An opening spring in a vacuum breaker's mechanism pushes downward, but the arm that it drives has to be pulled down, so this part runs through the spring and links its lower end to the arm. Measured from a fixed 5 mm dowel that guides it, the arm's 6.95 mm pin stands 69 mm above with the breaker closed and 20 mm above when open, and the part tilts up to 5° on the way. The spring is 20 mm across in 2.5 mm wire, bears upward on a fixed seat 4 mm below the dowel's axis and downward on a 14 × 20 × 1.5 mm washer, and measures 90 mm closed, with 245 N, and 139 mm open; the passage round the dowel is a 16.5 mm hole, the pin leaves 3.4 mm for the part's thickness, and 1,500 a year must each last 20,000 strokes.

A pull of 245 N needs little steel, so the strut is a flat strip, 3 × 13.5 mm, laser-cut from S355 with its eye reamed, and zinc plated.

- The width follows from the washer. Corner to corner the strip measures √(13.5² + 3²) = 13.8 mm, so the 14 mm washer and the spring slip on from the eye's end.
- The foot widens to 20 mm, and its shoulders carry the washer.
- A slot 5.3 mm wide runs along the dowel, which keeps the strut in line while letting it tilt. It is long enough for the 49 mm stroke, with 3.5 mm to spare at the open end and 2 mm at the closed end.
- If the eye is unpinned, the slot's upper end catches on the dowel and the spring stays captive.
- The eye is 7 mm and leaves the weakest section: 245/((13.5 − 7) × 3) = 13 MPa.

The part in CadQuery (millimetres):

```python
"""Spring strut. It hangs through the opening spring, which presses on its foot. Its slot runs on the guide dowel, and keeps the spring captive when its eye is unpinned. The origin is the eye's centre, not the dowel, and x runs down the strut to its foot."""

import math
import cadquery as cq


def polar(centre, radius, angle):
    return (centre[0] + radius * math.cos(math.radians(angle)), centre[1] + radius * math.sin(math.radians(angle)))


def heading(start, end):
    return math.degrees(math.atan2(end[1] - start[1], end[0] - start[0]))


OUTPUT = (58, 268)
STRUT = 3
STRUT_WIDE = 13.5
STRUT_PIN = 6
STRUT_SLOT = (14, 73.5)
GUIDE_DOWEL = (5, 32)
STRUT_EYE = polar(OUTPUT, 89, 13)
STRUT_GUIDE = (143, 219)
STRUT_AT = heading(STRUT_EYE, STRUT_GUIDE)
OPENING_L = 90
FOOT_WASHER = (14, 20, 1.5)
OPENING_TOP = polar(STRUT_GUIDE, 4.25, STRUT_AT)
OPENING_FOOT = polar(OPENING_TOP, OPENING_L, STRUT_AT)

foot, half, slot = math.dist(STRUT_EYE, OPENING_FOOT) + FOOT_WASHER[2], STRUT_WIDE / 2, GUIDE_DOWEL[0] / 2 + 0.15

strut = (
    cq.Workplane("XY")
    .moveTo(0, -half)
    .lineTo(foot, -half)
    .lineTo(foot, -FOOT_WASHER[1] / 2)
    .lineTo(foot + 5, -FOOT_WASHER[1] / 2)
    .lineTo(foot + 5, FOOT_WASHER[1] / 2)
    .lineTo(foot, FOOT_WASHER[1] / 2)
    .lineTo(foot, half)
    .lineTo(0, half)
    .threePointArc((-half, 0), (0, -half))
    .close()
    .moveTo(0, 0)
    .circle((STRUT_PIN + 1) / 2)
    .moveTo(sum(STRUT_SLOT) / 2, 0)
    .slot2D(STRUT_SLOT[1] - STRUT_SLOT[0], 2 * slot)
    .extrude(STRUT / 2, both=True)
    .edges("|Z and >X")
    .fillet(2)
)

result = strut
```
